- Appearance part: the left hand of a waiter figure, palm up under a tray, with the thumb outward.
- Datum: the centre of the arm's steel tube at the wrist. Forward, outward and up are positive.
- The tube is 20 mm square and runs on 141 mm forward inside the hand.
- Two rubber mounts, 20 mm across, rise from the tube's top at 19 and 129 mm forward to the tray. They carry the tray and must move freely.
- The forearm ends at the wrist in an oval from -29 to +27 mm across and ±21 mm high. The hand meets it flush and is bonded to a rib there.
- Room: tray underside 41 mm up; a sensor bracket inward of -45 mm; a tray foot from 215 mm forward.
- Load: own weight and knocks. Spilled food, wiped daily.
- 200 a year.

The mounts carry the tray, so this is a hollow glove round a steel tube. Fingers and thumb curve all the way round, and a formed shell would need two halves with a seam along them. Rotational moulding in PVC gives one closed skin, and its simple mould suits 200 a year. The moulding is cut off at the wrist to let the tube in.

The wall is 3 mm. Across the palm the hand grows to 94 mm for the thumb, but along the tube its height stays at 36 to 42 mm, which clears the tube inside and leaves about 20 mm under the tray. It ends 187 mm forward, short of the tray's foot.

Three shallow grooves, up to 3 mm deep, suggest four fingers. Deeper ones would come close to the tube.

Two 22 mm holes in the upper side let the mounts through with 1 mm all round, so the rubber can give without rubbing or loading the skin.

The part in CadQuery (millimetres):

```python
"""Left hand, in the whole figure's coordinates: the brief's datum lies at (178, -205, 896); forward is -y, outward +x, up +z."""

import functools
import math
import cadquery as cq

WALL = 3
WRIST_Y, HAND_Z = -205, 896
HAND = [
    (-193, 149, 167, 205, 21, 2.2, 0),
    (-208, 149, 167, 205, 21, 2.2, 0),
    (-235, 147, 176, 220, 20, 2.7, 0),
    (-265, 146, 186, 238, 19, 3, 0),
    (-292, 146, 188, 240, 18, 3.1, 0),
    (-318, 147, 186, 226, 18, 3.2, 2.5),
    (-352, 149, 185, 221, 18, 3.2, 3),
    (-372, 152, 185, 218, 16, 3, 3),
]
FINGER_TIP = 22
CUSHION_D = 20
CUSHION_Y = (-224, -334)
TUBE_X = 178


def blend(rows):
    """A curve through the rows that never overshoots them, as a function of the way along it, and its length."""
    steps = [math.hypot(*sorted(abs(v - u) for u, v in zip(a, b))[-2:]) for a, b in zip(rows, rows[1:])]
    rates = [[(v - u) / h for u, v in zip(a, b)] for a, b, h in zip(rows, rows[1:], steps)]
    slopes = [rates[0], *([2 * p * q / (p + q) if p * q > 0 else 0 for p, q in zip(a, b)] for a, b in zip(rates, rates[1:])), rates[-1]]

    @functools.cache
    def row(s):
        k = 0
        while k < len(steps) - 1 and s > steps[k]:
            s, k = s - steps[k], k + 1
        t, h = s / steps[k], steps[k]
        return [(1 + 2 * t) * (1 - t) ** 2 * a + t * (1 - t) ** 2 * h * p + t * t * (3 - 2 * t) * b + t * t * (t - 1) * h * q
                for a, b, p, q in zip(rows[k], rows[k + 1], slopes[k], slopes[k + 1])]

    return row, sum(steps)


def outward(surface, s, a):
    return (surface(s, a + 0.01) - surface(s, a - 0.01)).cross(surface(s + 0.5, a) - surface(s - 0.5, a)).normalized()


def beneath(surface, s, a, depth):
    return surface(s, a) - outward(surface, s, a) * depth


def lofted(surface, start, end, step, depth, angles):
    """The solid whose skin lies that deep under the surface."""
    count, sections = round((end - start) / step), []
    for k in range(count + 1):
        s = start + (end - start) * k / count
        points = [beneath(surface, s, a, depth) for a in angles]
        if k in (0, count):
            square = (surface(s, 0) - surface(s, 1.5)).cross(surface(s, 3) - surface(s, 1.5)).normalized()
            level = sum(p.dot(square) for p in points) / len(points)
            points = [p + square * (level - p.dot(square)) for p in points]
        curve = cq.Edge.makeSpline(points, periodic=True, parameters=list(range(len(points) + 1)))
        sections.append(cq.Wire.assembleEdges([curve]))
    return cq.Solid.makeLoft(sections)


DOME = (0.14, 0.25, 0.4, 0.55, 0.7, 0.83, 0.93)  # sizes of the sections that close a round end


def tip_row(size):
    y, x0, middle, x1, half, fullness, groove = HAND[-1]
    return y - FINGER_TIP * math.sqrt(1 - size * size), middle + (x0 - middle) * size, middle, middle + (x1 - middle) * size, half * size, fullness, groove * size ** 3


hand_row, HAND_L = blend([*HAND, *map(tip_row, DOME[:1:-1])])


def hand(s, a):
    """The left hand, palm up, with its thumb outward."""
    y, x0, middle, x1, half, fullness, groove = hand_row(s)
    c, n = math.cos(a), math.sin(a)
    r = (abs(c) ** fullness + abs(n) ** fullness) ** (-1 / fullness)
    x = middle + r * c * (x1 - middle if c > 0 else middle - x0)
    between_fingers = math.cos(4 * math.pi * (x - x0) / (x1 - x0)) ** 2 * (1 - (r * c) ** 4)
    return cq.Vector(x, y, HAND_Z + r * n * (half - groove * between_fingers))


def hand_skin(depth):
    return lofted(hand, 0, HAND_L, 8, depth, [math.tau * (k + 12) / 48 for k in range(48)])


def make_left_hand():
    beyond_wrist = cq.Workplane("XZ", origin=(TUBE_X, WRIST_Y, HAND_Z)).rect(200, 200).extrude(250)
    cushion_holes = (
        cq.Workplane("XY", origin=(TUBE_X, 0, HAND_Z))
        .pushPoints([(0, y) for y in CUSHION_Y])
        .circle(CUSHION_D / 2 + 1)
        .extrude(30)
    )
    return (
        cq.Workplane(obj=hand_skin(0))
        .cut(cq.Workplane(obj=hand_skin(WALL)))
        .intersect(beyond_wrist)
        .cut(cushion_holes)
    )


result = make_left_hand()
```
